Please design the sheet for a ten-pole servo rotor's core. The core is 48 long in all and carries two rows of surface magnets, each 24 long.

The shaft is ground to 34.04 ±0.008 and has one slot along it, 5 wide and 2 deep. The magnets are 17.2 wide, with an underside of 30 radius centred on the shaft, and are glued on at 36° pitch. They need something to locate them sideways.

The two rows must stand 3° apart to cancel cogging, yet there is only this one slot and we want only one sheet.

Peak torque is 8.6 N m, reversing. The core's inertia should come near 4 kg cm². Each pole carries 0.6 mWb. At 10,000 motors a year we need 960,000 sheets.

Nearly a million sheets a year call for a progressive die. M400-50A, 0.5 mm thick, makes 48 sheets a row, bonded into stacks. Bore and rim are cut in one stroke so that they run true.

The key tab solves the 3°. It sits 1.5° off the pole pattern, so turning one stack over puts its poles 3° from the other's.

The tab is 4.9 mm wide in the 5 mm slot and only sets the angle. Reversing torque goes through the bore, punched to 34 +0.02/−0.05, which is 0.01 to 0.10 mm tight on the shaft.

The rim is 60 mm across. Ten ribs, 1 mm wide and 0.6 high, stand in the 1.4 mm gaps between magnets and locate them.

A plain ring would have 4.2 kg cm². Ten 4 mm holes bring it to about 4.0. They lie under the pole centres, where the flux divides and little runs round the ring.

The part in build123d (millimetres):

```python
"""Rotor lamination."""

from build123d import *

SHEET = 0.5
POLES, CORE_D, CORE_BORE, STAGGER = 10, 60, 34, 3
POLE_RIB, CORE_TAB = (1, 0.6), (4.9, 1.7)  # width and height
CORE_HOLE_D, CORE_HOLE_CIRCLE = 4, 47
POLE_ANGLES = [STAGGER / 2 + k * 360 / POLES for k in range(POLES)]  # from the key tab: the second stack is turned over

with BuildPart() as lamination:
    with BuildSketch():
        Circle(CORE_D / 2)
        with PolarLocations(CORE_D / 2, POLES, POLE_ANGLES[0] + 180 / POLES):
            Rectangle(2 * POLE_RIB[1], POLE_RIB[0])
        with PolarLocations(CORE_HOLE_CIRCLE / 2, POLES, POLE_ANGLES[0]):
            Circle(CORE_HOLE_D / 2, mode=Mode.SUBTRACT)
        Circle(CORE_BORE / 2, mode=Mode.SUBTRACT)
        with Locations((CORE_BORE / 2, 0)):
            Rectangle(2 * CORE_TAB[1], CORE_TAB[0])
    extrude(amount=SHEET)

result = lamination.part
```
